A robot's tilting wrist head is driven from one side, and this piece links the reducer to the head. Datum: the tilt axis and the plane on which the piece lies, x toward the tool. The reducer's output has an 80 mm pilot and 12 M10 threads on a 116 circle. The head's joint face, in the same plane, spans x = 120 to 175 and y = ±70. A fixed drum, 230 across, ends 7 mm below the plane, with a zero notch at (102, 41); an M8 gauge cartridge must seat 29 mm above that drum. A hose clamp needs two M6 threads at (92, ±13). Peak torque is 2.75 kNm, reversing; the joint with the head sees about 1.9 kNm of it as twist. Long panels swing close by, so nothing but the hose and its clamp may stand more than 40 mm above the plane, and nothing may catch a hose. 200 a year.

The piece is a crowned plate in ductile iron, sand-cast with its joint face down so that the sound metal lies there. Its outline wraps the 230 mm drum and the head's joint, and arches to 32 mm high, with no edge to catch a hose.

Screws clamp through 14 mm, and their heads lie below the crown. Over the reducer's screws a 140 mm recess, 7 mm deep, takes a sealing cap. Eight M12 screws of class 10.9 join the head round x = 146 mm. Friction under them holds a twist of about 8 × 60 kN × 0.15 × 37 mm = 2.7 kNm, against the 1.9 there. Two reamed 10 mm holes locate it.

The gauge seat is milled 22 mm above the joint plane, and the clamp has a flat of its own. One core opens the middle.

CAD program (FreeCAD, mm):

```python
"""Fork cheek."""

import math
import FreeCAD as App
import Part
from FreeCAD import Vector

X, Y, Z = Vector(1, 0, 0), Vector(0, 1, 0), Vector(0, 0, 1)
STOCK = 3  # left on cast faces that are machined
LEAD_IN = 0.5
REAMER_SHORT = 1  # a reamer stops so far short of the drill
PITCH = {6: 1, 8: 1.25}
TAP_DRILL = {6: 5, 8: 6.8}
CLEARANCE = {10: 11, 12: 13.5}
COUNTERBORE = {12: 20}


def polar(radius, angle):
    return radius * math.cos(math.radians(angle)), radius * math.sin(math.radians(angle))


def both(v):
    return -v, v


def oval(circles, z):
    """The outline of a band drawn tight round circles (x, y, r)."""
    mx, my = (sum(c[i] for c in circles) / len(circles) for i in (0, 1))
    circles = sorted(circles, key=lambda c: math.atan2(c[1] - my, c[0] - mx))
    pairs = list(zip(circles, circles[1:] + circles[:1]))
    leave = [math.atan2(b[1] - a[1], b[0] - a[0]) - math.acos((a[2] - b[2]) / math.hypot(b[0] - a[0], b[1] - a[1])) for a, b in pairs]

    def on(c, a):
        return Vector(c[0] + c[2] * math.cos(a), c[1] + c[2] * math.sin(a), z)

    edges = []
    for k, (a, b) in enumerate(pairs):
        middle = leave[k - 1] + (leave[k] - leave[k - 1]) % math.tau / 2
        edges.append(Part.Arc(on(a, leave[k - 1]), on(a, middle), on(a, leave[k])).toShape())
        edges.append(Part.LineSegment(on(a, leave[k]), on(b, leave[k])).toShape())
    return Part.Wire(edges)


def corners(x0, x1, y0, y1, r):
    """The four corner circles of a rounded rectangle."""
    return [(x, y, r) for x in (x0 + r, x1 - r) for y in (y0 + r, y1 - r)]


CROWN_ANGLES = (0, 20, 40, 60, 78)


def crown(circles, base, wall, high, insets):
    """An oval that rises with draft as far as wall, and then arches in to a level top; each circle draws in by its inset."""
    last, taper = math.radians(CROWN_ANGLES[-1]), math.tan(math.radians(3))
    arch = [(wall + (high - wall) * math.sin(a) / math.sin(last), (1 - math.cos(a)) / (1 - math.cos(last))) for a in map(math.radians, CROWN_ANGLES)]
    sections = []
    for z, share in [(0, 0), *arch]:
        drawn_in = [(x, y, r - z * taper - share * (inset - high * taper)) for (x, y, r), inset in zip(circles, insets)]
        sections.append(oval(drawn_in, base + z))
    return Part.makeLoft(sections, True, False, False, 8)


TOOL_HOSE = 18
GAUGE_REACH = 28
PILOT_HEIGHT = 5
A5_PILOT = 80
A5_OUTPUT_HEIGHT = 43
A5_OUTPUT_BOLTS = (116, 12, 10)  # circle, count, size
A5_FACE, A5_DRUM, A5_DRUM_END = 100, 115, 136
A5_NOTCH = polar(110, -22)
LEFT_CHEEK = A5_FACE + A5_OUTPUT_HEIGHT
CHEEK_SCREWS = [(x, y) for x, high in ((135, 25), (135, 48), (158, 22), (158, 45)) for y in both(high)]
CHEEK_DOWELS = [(146, y) for y in both(9)]
FORK_OUTLINE = [(0, 0, A5_DRUM), *corners(120, 175, -70, 70, 24)[2:]]
FORK_HIGH, FORK_INSETS, FORK_GRIP, FORK_EYE = 32, (40, 16, 16), 14, 62
HUB_CAP_D, HUB_CAP_RIM = 140, 7
FORK_GAUGE = Vector(A5_NOTCH[0], -A5_NOTCH[1], A5_DRUM_END + GAUGE_REACH + 1 - LEFT_CHEEK)
FORK_CLAMP = Vector(92, 0, FORK_HIGH - 2)

skin = crown(FORK_OUTLINE, -STOCK, 10, FORK_HIGH + STOCK, FORK_INSETS)

# joint face
skin = skin.cut(Part.makeBox(400, 300, STOCK + 1, Vector(-150, -150, -STOCK - 1)))

# The pilot with its stock, and behind it a rib that the mill's clamps bear on
r, rib = A5_PILOT / 2 - STOCK, FORK_GRIP - 3
cuts = [
    Part.makeCone(r, r - 0.5, rib + STOCK, Z * -STOCK),
    Part.makeCone(FORK_EYE / 2, FORK_EYE / 2 - 1, 50 - rib, Z * rib),
]

# A5 pilot
r = A5_PILOT / 2
cuts += [
    Part.makeCylinder(r, PILOT_HEIGHT + 1),
    Part.makeCone(r + LEAD_IN, r, LEAD_IN),
]

# dowels, reamed from the joint face
d, deep = 10, 16
drill = (d - 0.2) / 2
for x, y in CHEEK_DOWELS:
    cuts += [
        Part.makeCylinder(d / 2, deep - REAMER_SHORT, Vector(x, y, 0)),
        Part.makeCylinder(drill, deep, Vector(x, y, 0)),
        Part.makeCone(drill, 0, 0.6 * drill, Vector(x, y, deep)),
    ]

# output screws
circle, count, size = A5_OUTPUT_BOLTS
for k in range(count):
    x, y = polar(circle / 2, 180 / count + 360 * k / count)
    cuts.append(Part.makeCylinder(CLEARANCE[size] / 2, FORK_GRIP + STOCK, Vector(x, y, 0)))

# cheek screws and their seats
for x, y in CHEEK_SCREWS:
    cuts += [
        Part.makeCylinder(CLEARANCE[12] / 2, FORK_GRIP + 0.5, Vector(x, y, 0)),
        Part.makeCylinder(COUNTERBORE[12] / 2, FORK_HIGH - FORK_GRIP, Vector(x, y, FORK_GRIP)),
    ]

# cap seat, and the screw seats below it
r = HUB_CAP_D / 2
cuts += [
    Part.makeCylinder(r, HUB_CAP_RIM, Z * (FORK_HIGH - HUB_CAP_RIM)),
    Part.makeCone(r, r + LEAD_IN, LEAD_IN, Z * (FORK_HIGH - LEAD_IN)),
    Part.makeCylinder(r - 2, FORK_HIGH - HUB_CAP_RIM - FORK_GRIP, Z * FORK_GRIP),
]

# gauge seat, tapped through
cuts += [
    Part.makeCylinder(11, FORK_HIGH - FORK_GAUGE.z, FORK_GAUGE),
    Part.makeCylinder(8 / 2, FORK_GAUGE.z + 2.2 * PITCH[8], FORK_GAUGE, -Z),
]

# clamp seat
seat = [(FORK_CLAMP.x + x, FORK_CLAMP.y + y, r) for x, y, r in corners(-18, 18, -24, 24, 7)]
cuts.append(Part.Face(oval(seat, FORK_CLAMP.z)).extrude(Z * (FORK_HIGH - FORK_CLAMP.z)))

# clamp screws, from the axis of the hose
reach = math.ceil(TOOL_HOSE / 2) + 8 if TOOL_HOSE > 18 else 13
size, deep = 6, 13
drill, drilled = TAP_DRILL[size] / 2, deep + 3 * PITCH[size]
for s in both(reach):
    at = FORK_CLAMP + Y * s
    cuts += [
        Part.makeCylinder(size / 2, deep, at, -Z),
        Part.makeCylinder(drill, drilled, at, -Z),
        Part.makeCone(drill, 0, 0.6 * drill, at - Z * drilled, -Z),
    ]

part = skin
for tool in cuts:
    part = part.cut(tool)

result = part.removeSplitter()
Part.show(result)
```
